The bracket hangs a microscope's stage and condenser on its focus slider. Take the optical axis and the underside of the stage's fixed plate as datums. That plate is held by four M3 screws from above, 28 and 50 mm behind the axis and 13 mm to each side. The slider's upright face is 70 mm behind the axis, about 24 mm wide, and reaches 69 mm down. An M3 screw comes through it 4.7 mm down, and it has an M4 thread 63.2 mm down. The arm's front face, 44 mm wide, lies in the same plane and may be slid on. The condenser barrel, 34.96 mm with an O-ring, enters from below on the axis. A 3.6 mm pin at its front, 14.7 mm down, must raise it 5.3 mm in 48 degrees, ending 2 mm above that height. There the barrel's 42.9 mm shoulder, 9 mm below the pin, must come to a stop. A hand may press with 30 N, 85 mm in front of the axis. Yearly number: 20,000.

Shelf, leg and condenser sleeve meet at right angles, and at 20,000 a year one A380 die casting makes all three.

The shelf is 6 mm thick. The leg is hollowed from behind into a channel with a front wall of 3 to 4 mm, leaving pads at the two screws. The hand's moment is 30 x 155 = 4650 N mm. On a section modulus of about 200 mm³ that is 23 MPa, far below yield. The upper screw sees about 72 N.

The sleeve is 21.7 mm long and bored to 35 mm, and its mouth flares to 35.9 mm to lead the O-ring in. A 4 mm slot milled through its front climbs at 40 mm a turn, so 48 degrees lifts the pin 5.3 mm. The slot runs on past the top of this travel, and the sleeve's mouth is the upper stop: it meets the barrel's shoulder 14.7 + 9 - 2 = 21.7 mm down.

The top and the leg's rear face are milled, because they set the stage square to the focus travel. The M4 screw's head is sunk into the leg's front.

The part in CadQuery (millimetres):

```python
"""Stage bracket. The z axis is the optical axis and x runs back to the slider; the fixed plate's underside is at z = 137.7."""

from math import atan, degrees, hypot, pi, radians, tan
import cadquery as cq

STOCK = 0.3
GUIDE_X = 70
SLIDER_Z = (68.5, 141)
BRACKET_TOP = 137.7
BRACKET_SCREWS = [(x, y) for x in (28, 50) for y in (-13, 13)]
SLEEVE_D = 40
SLEEVE_BORE = 35
SLEEVE_Z = 116
SPIRAL_Z = 123
SPIRAL_LEAD = 40
SPIRAL_PIN = 3.6


def pad(plane, x0, x1, y0, y1, r, depth, draft, corners=None):
    """Extrudes a rectangle with rounded corners; with draft it narrows toward the end."""
    face = cq.Sketch().rect(x1 - x0, y1 - y0).vertices(corners).fillet(r)
    return (
        cq.Workplane(plane)
        .center((x0 + x1) / 2, (y0 + y1) / 2)
        .placeSketch(face)
        .extrude(depth, taper=draft)
    )


def downward(z):
    return cq.Plane(origin=(0, 0, z), xDir=(1, 0, 0), normal=(0, 0, -1))


LEG_LOW, LEG_HIGH, LEG_FRONT = 74.5, 133, 60
SPIRAL_R = (SLEEVE_D + SLEEVE_BORE) / 4
SPIRAL_SLOPE, SPIRAL_W, SPIRAL_Y, SPIRAL_DEEP = SPIRAL_LEAD / (2 * pi * SPIRAL_R), SPIRAL_PIN + 0.4, (9.8, -13), 11.5
LEG_SEAT, SLEEVE_LEAD = LEG_FRONT + 4.5, SLEEVE_Z + 3


def bracket_core():
    """Hollows the leg from behind."""
    back = cq.Plane(origin=(GUIDE_X + STOCK, 0, 0), xDir=(0, -1, 0), normal=(-1, 0, 0))
    core = pad(back, -14.5, 14.5, SLIDER_Z[0] + 3, BRACKET_TOP - 3, 2, GUIDE_X + STOCK - LEG_FRONT - 3.5, 4)
    for half, low, high in ((4.6, 60, LEG_LOW + 4.6), (2.7, LEG_HIGH - 2.7, 145)):
        core = core.cut(pad(back, -half, half, low, high, 2, GUIDE_X + STOCK - LEG_FRONT, -3))
    return core


shelf = BRACKET_TOP - 6

# plate, leg and sleeve
plate = pad(downward(BRACKET_TOP + STOCK), -20.3, 74, -20.3, 20.3, 12, BRACKET_TOP + STOCK - shelf, 1.5, "<X")
leg = pad(downward(shelf), LEG_FRONT - 0.4, 74, -18.5, 18.5, 1.5, shelf - SLIDER_Z[0], 0.8)
sleeve_r = (SLEEVE_D - 0.5) / 2
sleeve = cq.Solid.makeCone(
    sleeve_r,
    sleeve_r + (shelf - SLEEVE_Z) * tan(radians(1)),
    shelf - SLEEVE_Z,
    cq.Vector(0, 0, SLEEVE_Z),
)
bracket = plate.union(leg).union(cq.Workplane(obj=sleeve)).cut(bracket_core())

# machined back and top
bracket = bracket.intersect(
    cq.Workplane("XY", origin=(-30, -30, 60)).box(GUIDE_X + 30, 60, BRACKET_TOP - 60, centered=False)
)

# sleeve bore
lead_r = (SLEEVE_BORE - 1.5) / 2
lead = cq.Solid.makeCone(
    lead_r + (SLEEVE_LEAD - SLEEVE_Z) * tan(radians(22)),
    lead_r,
    SLEEVE_LEAD - SLEEVE_Z,
    cq.Vector(0, 0, SLEEVE_Z),
)
bracket = bracket.cut(cq.Workplane(obj=lead))  # leads the O-ring in
bracket = bracket.cut(
    cq.Workplane("XY", origin=(0, 0, SLEEVE_Z)).circle(SLEEVE_BORE / 2).extrude(BRACKET_TOP - SLEEVE_Z)
)

# spiral slot
spiral_mid = sum(SPIRAL_Y) / 2
spiral_length = (SPIRAL_Y[0] - SPIRAL_Y[1]) * hypot(1, SPIRAL_SLOPE)
bracket = bracket.cut(
    cq.Workplane("YZ", origin=(-SLEEVE_D / 2 - 1, 0, 0))
    .moveTo(spiral_mid, SPIRAL_Z - spiral_mid * SPIRAL_SLOPE)
    .slot2D(spiral_length + SPIRAL_W, SPIRAL_W, -degrees(atan(SPIRAL_SLOPE)))
    .extrude(SPIRAL_DEEP + 1)
)

# lower leg screw: head seat and clearance hole
bracket = bracket.cut(
    cq.Workplane("YZ", origin=(LEG_FRONT - 1, 0, LEG_LOW)).circle(8 / 2).extrude(LEG_SEAT - LEG_FRONT + 1)
)
bracket = bracket.cut(
    cq.Workplane("YZ", origin=(GUIDE_X - 6, 0, LEG_LOW)).circle(4.5 / 2).extrude(6 + 1)
)

# upper leg screw: blind M3 thread, 6.5 deep, with its core hole
bracket = bracket.cut(
    cq.Workplane("XY", origin=(GUIDE_X, 0, LEG_HIGH))
    .polyline([(1, 0), (1, 1.5), (-6.5, 1.5), (-6.5, 1.25), (-7.5, 1.25), (-8.25, 0)])
    .close()
    .revolve(360, (0, 0, 0), (1, 0, 0))
)

# M3 threads through the plate
bracket = bracket.cut(
    cq.Workplane("XY", origin=(0, 0, BRACKET_TOP - 7.5))
    .pushPoints(BRACKET_SCREWS)
    .circle(3 / 2)
    .extrude(7.5 + 1)
)

result = bracket
```
